An air cylinder pushes a load through this rod, which also serves as the nut that clamps the piston. All lengths start at its inner face, where it bears on the piston.
- The piston's seat is 12 mm in bore and 32 mm long. Its 8.2 mm centre hole opens at the inner face.
- An M8 x 1.25 stud comes through that hole and stands 12 mm into this rod. Tightened to 12 N m, it pulls 7.5 kN.
- The piston is aluminium; keep the pressure on it under 160 MPa.
- Guide bush 12.02 mm; rod lip seal for 12 mm.
- Outer end: shoulder at 186.5 mm, M10 x 1.25 thread to 208.5 mm.
- The seal's outer edge reaches 179.5 mm when the rod is drawn in. A spanner must grip beyond it.
- Working load 691 N both ways, dry air, -10 to 60 °C.
- Quantity: 20,000 a year.

Buying C45 bar already ground to 12 f7 and hard chromed gives the bush and seal their running surface. The shop then turns, taps and mills only the two ends.

The inner end is tapped M8 for 15 mm, so the 12 mm stud cannot bottom before the piston is tight. Round the thread, 62 mm² of steel carries 7.5 kN at 120 MPa. The edge of the inner face is broken by just 0.15 mm. That leaves 54 mm² on the piston and 139 MPa, inside the limit.

At the outer end, the M10 thread has an 8.2 mm relief, 2.5 mm long, where the tool runs out at the shoulder. Four spanner flats, 10 mm across and 5 mm long, end in 30 degree ramps. The ramps finish at 179.8 mm, 0.3 mm outside the seal, so it stays on full round chrome when the rod is drawn in. During assembly they and the tapered shoulder spread the lip without cutting it.

The part in CadQuery (millimetres):

```python
"""Socket rod."""

from math import radians, tan
import cadquery as cq

stroke = 125
rod_d = 12
lead_slope = tan(radians(30))
drill_slope = tan(radians(31))
cover_l = 27.5
spigot_l = 6.5
buffer_t = 1.5
buffer_face = spigot_l + buffer_t
rod_bar = rod_d - 0.03  # piston rod bar 12 f7, bought ground, hard chromed and polished
rod_stand = 26  # ISO 15552: the shoulder stands this far from the mounting face when drawn in
rod_l = stroke + buffer_face + cover_l + rod_stand
thread_d = 10
thread_l = 22
thread_lead = 0.9
relief_d, relief_l = 8.2, 2.5
flats_af, flats_l, rod_edge, rod_lead = 10, 5, 0.5, 1
butt_edge = 0.15
stud_d = 8
stud_core = 6.8
stud_tap_l = 15
stud_core_l = 18


def turned(*corners):
    """A section of (diameter, z) corners, revolved about z."""
    return (
        cq.Workplane("XZ")
        .polyline([(d / 2, z) for d, z in corners])
        .close()
        .revolve(360, (0, 0, 0), (0, 1, 0))
    )


def drilled(d, depth, slope=drill_slope):
    """The room that a twist drill leaves above z = 0."""
    return turned((0, 0), (d, 0), (d, depth), (0, depth + d / 2 * slope))


butt_profile = [(rod_bar - 2 * butt_edge, 0), (rod_bar, butt_edge)]
shoulder_profile = [(rod_bar - 2 * rod_edge, rod_l), (rod_bar, rod_l - rod_lead)]


def rod_half():
    """The chromed shank with the rod thread and four spanner flats, which run out in ramps that lift the seal's lip."""
    ramp_l = (rod_d - flats_af) / 2 / lead_slope
    flat = (
        cq.Workplane("XZ", origin=(0, 0, rod_l))
        .polyline([(flats_af / 2, 0), (flats_af / 2, -flats_l), (rod_d / 2, -flats_l - ramp_l), (rod_d / 2, 0)])
        .close()
        .extrude(rod_d / 2, both=True)
    )
    shank = turned((0, 0), *butt_profile, *reversed(shoulder_profile), (0, rod_l))
    for i in range(4):
        shank = shank.cut(flat.rotate((0, 0, 0), (0, 0, 1), 90 * i))
    return (
        shank
        .faces(">Z").workplane(origin=(0, 0, rod_l))
        .circle(relief_d / 2).extrude(relief_l)
        .faces(">Z").workplane()
        .circle(thread_d / 2).extrude(thread_l - relief_l)
        .faces(">Z").edges().chamfer(thread_lead)
    )


result = (
    rod_half()
    .faces("<Z").workplane(origin=(0, 0, 0))
    .hole(stud_d, stud_tap_l)
    .cut(drilled(stud_core, stud_core_l))
)
```
